- Links a fin's clamp to a rocking shaft on a stream-driven pump; 42 a year.
- Shaft: 9.9 mm, cross-drilled for a 3 × 22 mm spring pin that passes 0.75 N m at work. Bush flanges leave 19 mm along the shaft.
- Behind the arm, a 14 mm tube runs parallel to the shaft, 32 mm from its axis. Posts up to 16 mm wide stand above and below the tube, from 8 mm off its axis. Neighbouring collars are 56 mm across.
- A fixed lug, 13 to 21.5 mm from the shaft's axis and 30° wide, points at the tube. It reaches 5.3 mm into the arm's space from one side and must stop the arm at ±45° under 3 N m.
- The clamp swivels ±25° on a 4.85 mm pin lying radially at mid-width. The pin ends 19.3 mm from the shaft's axis and has a 2 × 16 mm cross pin at 22.4 mm, which pulls on a 10 × 1 mm washer. The clamp's face is at 38.3 mm.
- The swivel bush is 8.09 mm outside, to press into an 8 mm seat, and 12.5 mm long, with a 1 mm flange.
- Submerged, often in sun.

Two motions cross in this part, so it is a hub, a hollow and a nose. It is printed flat in ASA with the hollow upward. Fin loads then bend it along the layers, and the hollow saves mass.

At 18.5 mm thick it has 0.25 mm play at each flange. The back has a 24 mm radius and passes the tube by 1 mm. The lug runs in the hollow, where two 4.5 mm ribs stand 60° from its middle; less the lug's 15° half-width, that gives the ±45° stop.

The nose ends at 37 mm, which seats the full bush and leaves 0.3 mm between its flange and the clamp. Behind the bush, a slot takes the washer, and a window shaped like a bow tie lets the cross pin tilt 25° before it touches.

The hub is 22 mm across, as long as its pin. Holes in the rim guide pin and punch. The shaft, bush and pin bores are finished in a jig.

The part in CadQuery (millimetres):

```python
"""Arm. x points to the fin; the stop lug runs in the hollow on the -z side."""

from math import acos, atan2, cos, degrees, hypot, radians, sin, tan
import cadquery as cq

COLLAR_D = 56
ROCK_MAX = 45
SWIVEL_MAX = 25
LEAD_IN = 0.4
ARM_GAP = 22
WALL = 1.4
FLOOR = 1
BORE_D = 10
FLANGE_T = 1.5
END_PLAY = 0.25
HUB_PIN_D = 3
HUB_PIN_L = 22
PUNCH_HOLE = 4
CROSS_PIN_D = 2
LUG_ANGLE = 15
STOP_RIB = 4.5
ARM_T = ARM_GAP - 2 * (FLANGE_T + END_PLAY)
ARM_BACK, ARM_CHEEK = 24, (3, 8, 20)  # its back clears the tube, and its cheeks stand at most 0.5 mm proud of the collars
ARM_TIP, TIP_W, TAPER_FROM, SPOKE_W, SPOKE_RIB = 37, 13, 22, 14, 3
SWIVEL_SEAT = 8
WINDOW_FROM = 18.5
WINDOW_TO = 24.5
SWIVEL_BUSH_L = ARM_TIP - WINDOW_TO
WASHER_D, WASHER_BORE, WASHER_T, WASHER_ROOM = 10, 5.3, 1, 0.4  # ISO 7089, M5: it takes the fin's pull from the cross pin to the bush


def polar(r, angle):
    return r * cos(radians(angle)), r * sin(radians(angle))


def rounded_hull(*circles):
    """The outline that a taut band takes round circles (x, y, radius), listed anticlockwise."""
    def normal(a, b):
        return degrees(atan2(b[1] - a[1], b[0] - a[0]) - acos((a[2] - b[2]) / hypot(b[0] - a[0], b[1] - a[1])))

    arcs = []
    for before, here, after in zip(circles[-1:] + circles[:-1], circles, circles[1:] + circles[:1]):
        on, off = normal(before, here), normal(here, after)
        sweep = (off - on) % 360
        rays = [polar(here[2], on + part * sweep) for part in (0, 0.5, 1)]
        arcs.append([(here[0] + dx, here[1] + dy) for dx, dy in rays])

    hull = cq.Workplane("XY").moveTo(*arcs[-1][2])
    for start, middle, end in arcs:
        hull = hull.lineTo(*start).threePointArc(middle, end)
    return hull.close()


waist = CROSS_PIN_D / 2 / cos(radians(SWIVEL_MAX))
mouth = waist + ARM_T / 2 * tan(radians(SWIVEL_MAX))
x, y, r = ARM_CHEEK
outline = [(0, 0, ARM_BACK), (x, -y, r), (ARM_TIP - 2, -TIP_W / 2 + 1, 2), (ARM_TIP - 2, TIP_W / 2 - 1, 2), (x, y, r)]

# all but rim, hub, spoke and the two ribs that meet the lug
stop_ribs = (
    cq.Workplane("XY")
    .box(COLLAR_D, STOP_RIB, COLLAR_D, centered=(False, False, True))
    .rotate((0, 0, 0), (0, 0, 1), 180 + ROCK_MAX + LUG_ANGLE)
    .mirror("XZ", union=True)
)
hollow = (
    rounded_hull(*[(cx, cy, radius - WALL) for cx, cy, radius in outline])
    .extrude(-ARM_T)
    .translate((0, 0, ARM_T / 2 - FLOOR))
    .cut(cq.Workplane("XY").circle(HUB_PIN_L / 2).extrude(COLLAR_D, both=True))
    .cut(cq.Workplane("XY").box(ARM_TIP, SPOKE_RIB, COLLAR_D, centered=(False, True, True)))
    .cut(
        cq.Workplane("XY", origin=(WINDOW_FROM - 2 * WALL, 0, 0))
        .box(ARM_TIP, SPOKE_W, COLLAR_D, centered=(False, True, True))
    )
    .cut(stop_ribs)
    .cut(
        cq.Workplane("XY", origin=(TAPER_FROM - 1, 0, 0))
        .box(COLLAR_D, 2 * COLLAR_D, COLLAR_D, centered=(False, True, True))
    )
)

# thinner toward the tip
taper = (
    cq.Workplane("XZ")
    .polyline([(TAPER_FROM, ARM_T / 2), (ARM_TIP, TIP_W / 2), (ARM_TIP, ARM_T / 2)])
    .close()
    .extrude(COLLAR_D, both=True)
    .mirror("XY", union=True)
)

# the cross pin swings in this window
window = (
    cq.Workplane("YZ", origin=(WINDOW_FROM, 0, 0))
    .polyline([
        (waist, 0), (mouth, ARM_T / 2), (-mouth, ARM_T / 2),
        (-waist, 0), (-mouth, -ARM_T / 2), (mouth, -ARM_T / 2),
    ])
    .close()
    .extrude(WINDOW_TO - WINDOW_FROM)
)

# the thrust washer drops into this slot
washer_slot = (
    cq.Workplane("XY", origin=(WINDOW_TO - WASHER_T - WASHER_ROOM, 0, 0))
    .box(WASHER_T + WASHER_ROOM, WASHER_D + WASHER_ROOM, ARM_T, centered=(False, True, True))
)

arm = (
    rounded_hull(*outline)
    .extrude(ARM_T / 2, both=True)
    .cut(taper)
    .cut(hollow)
    .cut(window)
    .copyWorkplane(cq.Workplane("YX", origin=(0, 0, -ARM_T / 2)))
    .cskHole(BORE_D, BORE_D + 2 * LEAD_IN, 90)
    .copyWorkplane(cq.Workplane("YZ", origin=(ARM_TIP, 0, 0)))
    .cskHole(SWIVEL_SEAT, SWIVEL_SEAT + 2 * LEAD_IN, 90, SWIVEL_BUSH_L)
    .copyWorkplane(cq.Workplane("YZ", origin=(ARM_TIP, 0, 0)))
    .hole(WASHER_BORE, ARM_TIP - WINDOW_FROM + 1)
    .cut(washer_slot)
)
for plane, side in (("XZ", -1), ("ZX", 1)):  # the rim guides pin and punch to the hub
    arm = (
        arm.copyWorkplane(cq.Workplane(plane, origin=(0, side * COLLAR_D / 2, 0)))
        .cboreHole(HUB_PIN_D, PUNCH_HOLE, 3 * WALL, COLLAR_D / 2)
    )

result = arm
```
